- Closes the belly of a walking toy puppy over two AAA cells. It may open only with a tool, and its screw must stay with it.
- Datum: floor level, middle plane; y runs rearward, z up.
- Opening: 22.4 wide, y 14.4 to 62.9 at the bay's top, z 38.4; its walls flare by 0.7° a side toward the belly, to about 22.7 wide at the skin. The outside continues the belly's given curve.
- Cells: 10.5 across at most, axes at x ±5.6, z 33.
- Rear: a window 13.4 wide reaches y 64.3; its upper edge, under the bay's end wall, is at z 30.7. Behind it is a ledge with its top at z 29, and free space above it to z 33 and back to y 65.9.
- Front: a pocket 8.4 wide with a round end at y 4.8 and its seat at z 27.1.
- Screw M2.5 × 5 at y 9.5, head 5 × 2.1, into a fixed nut at z 28.4. A retaining washer has its own recess above the seat.
- Loads: cells of 12 g each in a drop, and prying fingers.
- Dry, indoors; 100,000 a year.

One screw at the front is enough if the rear hooks in. A tongue 13 mm wide passes up through the window and laps the ledge by 1.4 mm, so the door swings shut and cannot be pried at that end.

It is an ABS moulding, 1.6 mm thick along the belly's curve and 0.2 mm smaller all round than the opening is at its top; as the bay's walls flare, the gap along them is about 0.35 mm at the skin. A panel this long would bow when the cells hit it, so three ribs run lengthwise where round cells leave space: one between them up to z 30.2, and a lower one outside each, at x ±10.2. The ribs start at y 15.4, and the ear's thick root runs back to y 15.6, so that it takes in the middle rib's end. A root that ended at y 15.2 would stop 0.16 mm short of that rib, and mould steel as thin as that slit would soon break.

At the front an ear fills the pocket up to its seat. The screw head sinks into a 5.4 mm recess and bears on 1.2 mm of plastic; the 2.8 mm hole lets the screw turn freely while the washer above keeps it in the door. The ear's tip ends 0.7 mm short of the pocket, which leaves room for the gate mark there.

CAD program (CadQuery, mm):

```python
"""Battery door."""

import math
import cadquery as cq

WALL = 1.6
RIB = 1.2
SKIN_DRAFT = 1.5
DRAFT = 0.7
CORNER_R, ROOT_R = 0.6, 0.4  # inside corners between walls, and the roots of ribs and bosses
PLAY, SLIP = 0.2, 0.1  # clearance of mouldings that run or slip together: across, and at one face
LIP_HEIGHT = 0.9
TRUNK = [
    ((0, 2, 40), (20.5, 23.5, (17, 21)), 2.4, 0),  # chest
    ((0, 37, 40), (18.3, 32, (15.5, 20.5)), 3.3, 6),  # barrel
    ((0, 2, 40), (30, 15.5, (13, 21)), 2.2, 2),  # shoulders
]
RUMP = [((0, 45, 40), (15, (22.5, 23), 16), 4.5, 1)]  # full underside round the cells
TORSO_SEAM = 40
FLANK_X = 20.6
CELL_Z = 33
BAY_HALF = 11.2
BAY_Y = (14.4, 62.9)
DOOR_SCREW_Y, DOOR_EAR_D, DOOR_SEAT_Z, DOOR_HEAD_Z = 9.5, 8.4, 27.1, 25.9
HOOK_HALF, HOOK_Z, HOOK_END = 6.5, 29, 65.7
DOOR_RIB_X, DOOR_RIB_Z = 10.2, 29.3
LEG_RIB = 1
SIDES = (1, -1)
FAR = 150

# The belly's sections fan out from a spine: a Bezier curve of (y, fan), with fan running from -1 at one end to 1 at the other.
TRUNK_SPINE = [(0, -1), (-2, -0.4), (0, -0.1), (30, 0), (52, 0), (50, 1)]
SECTIONS = (55, 45)


def blended(a, b, width):
    """The lesser of two heights, with the crease between them rounded over a width."""
    lesser, gap = (a, b - a) if a < b else (b, a - b)
    return lesser - (1 - gap / width) ** 3 * width / 6 if gap < width else lesser


def height(x, y, z):
    """How far a point lies outside the body; negative inside."""
    d = math.inf
    for (cx, cy, cz), radii, fullness, blend in TRUNK + RUMP:
        rx, ry, rz = [r if isinstance(r, tuple) else (r, r) for r in radii]
        a, b, c = rx[x > cx], ry[y > cy], rz[z > cz]
        u, v, w = abs(x - cx) / a, abs(y - cy) / b, abs(z - cz) / c
        p, q, r = u ** (fullness - 1), v ** (fullness - 1), w ** (fullness - 1)
        size = p * u + q * v + r * w + 1e-12
        off = (size - size ** (1 - 1 / fullness)) / math.hypot(p / a, q / b, r / c, 1e-6)
        d = blended(d, off, blend)
    return -blended(-d, FLANK_X - abs(x), 4)


def reach(start, way, inset):
    """Where a ray from inside meets the drafted surface."""
    lean = math.tan(math.radians(SKIN_DRAFT))
    (x, y, z), (dx, dy, dz) = start, way

    def off(t):
        return height(x + t * dx, y + t * dy, z + t * dz) + inset + lean * (TORSO_SEAM - z - t * dz)

    t, d = 0.2, off(0.2)
    while d < 0:
        last, before = t, d
        t += min(max(-d, 0.5), 5)
        d = off(t)
    while abs(d) > 1e-4:
        t, last, before = t - d * (t - last) / (d - before), t, d
        d = off(t)
    return cq.Vector(x + t * dx, y + t * dy, z + t * dz)


def rays(along):
    """The fan of one section, from a little past the parting on one side, over the crown, to the other."""
    n, fan = len(TRUNK_SPINE) - 1, []
    y, u = (
        sum(math.comb(n, k) * along**k * (1 - along) ** (n - k) * v for k, v in enumerate(column))
        for column in zip(*TRUNK_SPINE)
    )
    for k in range(SECTIONS[1]):
        v = 2 * k / (SECTIONS[1] - 1) - 1
        v *= 0.8 + 0.2 * v * v
        r = math.hypot(u, v) + 1e-9
        turn = math.radians(105) * r
        spread = math.sin(turn) / r
        fan.append(((0, y, TORSO_SEAM), (v * spread, u * spread, -math.cos(turn))))
    return fan


def section(along, inset):
    points = [reach(start, way, inset) for start, way in rays(along)]
    return cq.Wire.assembleEdges([cq.Edge.makeSpline(points, parameters=list(range(len(points))))])


def skin(inset=0.0, past=0.0):
    """The solid lofted through the belly's sections, inset below its surface and running on past its parting."""
    count = SECTIONS[0]
    surface = cq.Solid.makeLoft([section(k / (count - 1), inset) for k in range(count)]).Faces()[0]
    stock = cq.Solid.makeBox(2 * FAR, 2 * FAR, FAR, cq.Vector(-FAR, 20 - FAR, TORSO_SEAM + past - FAR))
    return min(stock.split(surface).Solids(), key=lambda solid: solid.Volume())


def lean_over(length, draft=DRAFT):
    return length * math.tan(math.radians(draft))


def block(x, y, z):
    """A box between two values on each axis."""
    return cq.Workplane(origin=(x[0], y[0], z[0])).box(x[1] - x[0], y[1] - y[0], z[1] - z[0], centered=False)


def rib(x, width, y, top, foot=20):
    """A drafted rib: as given at its top, and widening toward its foot."""
    lean = lean_over(top - foot)
    return (
        cq.Workplane(origin=(x, sum(y) / 2, foot))
        .rect(width + 2 * lean, y[1] - y[0] + 2 * lean)
        .extrude(top - foot, taper=DRAFT)
    )


def about(centre, half):
    return centre - half, centre + half


def door_blank():
    """The door's outline, with its hook and ear, as a prism."""
    plane = cq.Workplane(origin=(0, 0, 20))
    depth = CELL_Z - 20
    panel = (
        plane.center(0, sum(BAY_Y) / 2)
        .rect(2 * (BAY_HALF - PLAY), BAY_Y[1] - BAY_Y[0] - 2 * PLAY)
        .extrude(depth)
        .edges("|Z")
        .fillet(CORNER_R - PLAY)
    )
    hook = plane.center(0, BAY_Y[1]).rect(2 * HOOK_HALF, 2 * RIB).extrude(depth)
    ear_d = DOOR_EAR_D - 2 * PLAY
    ear = plane.center(0, DOOR_SCREW_Y + 4).slot2D(8 + ear_d, ear_d, 90).extrude(depth)
    return panel.union(hook).union(ear)


def make_battery_door():
    # ribs between and beside the cells keep the door from bowing off its ledge
    room = cq.Workplane(obj=skin(WALL, 2)).cut(rib(0, RIB, (BAY_Y[0] + 1, BAY_Y[1] + RIB / 2), HOOK_Z + RIB))
    for side in SIDES:
        room = room.cut(rib(side * DOOR_RIB_X, LEG_RIB, (BAY_Y[0] + 1, BAY_Y[1] - 3), DOOR_RIB_Z))

    # round the roots of the ribs
    room = room.faces("%BSPLINE").edges().filter(lambda edge: edge.Center().z < TORSO_SEAM).fillet(ROOT_R)

    room = room.cut(
        block(about(0, DOOR_EAR_D), (0, BAY_Y[0] + 1.2), (20, DOOR_SEAT_Z))  # the ear's root takes in the middle rib's end
    ).cut(block(about(0, HOOK_HALF), (BAY_Y[1] + SLIP, 72), (20, HOOK_Z + RIB)))

    head_depth = DOOR_HEAD_Z - 20
    head = cq.Solid.makeCone(
        5.4 / 2 + lean_over(head_depth), 5.4 / 2, head_depth, cq.Vector(0, DOOR_SCREW_Y, 20), cq.Vector(0, 0, 1)
    )
    shank = cq.Workplane(origin=(0, DOOR_SCREW_Y, DOOR_HEAD_Z)).circle(2.8 / 2).extrude(DOOR_SEAT_Z - DOOR_HEAD_Z)

    return (
        door_blank()
        .intersect(cq.Workplane(obj=skin(0, LIP_HEIGHT)))
        .cut(room)
        .union(block(about(0, HOOK_HALF), (BAY_Y[1] + SLIP, HOOK_END), (HOOK_Z, HOOK_Z + RIB)))
        .cut(cq.Workplane(obj=head))
        .cut(shank)
    )


result = make_battery_door()
```
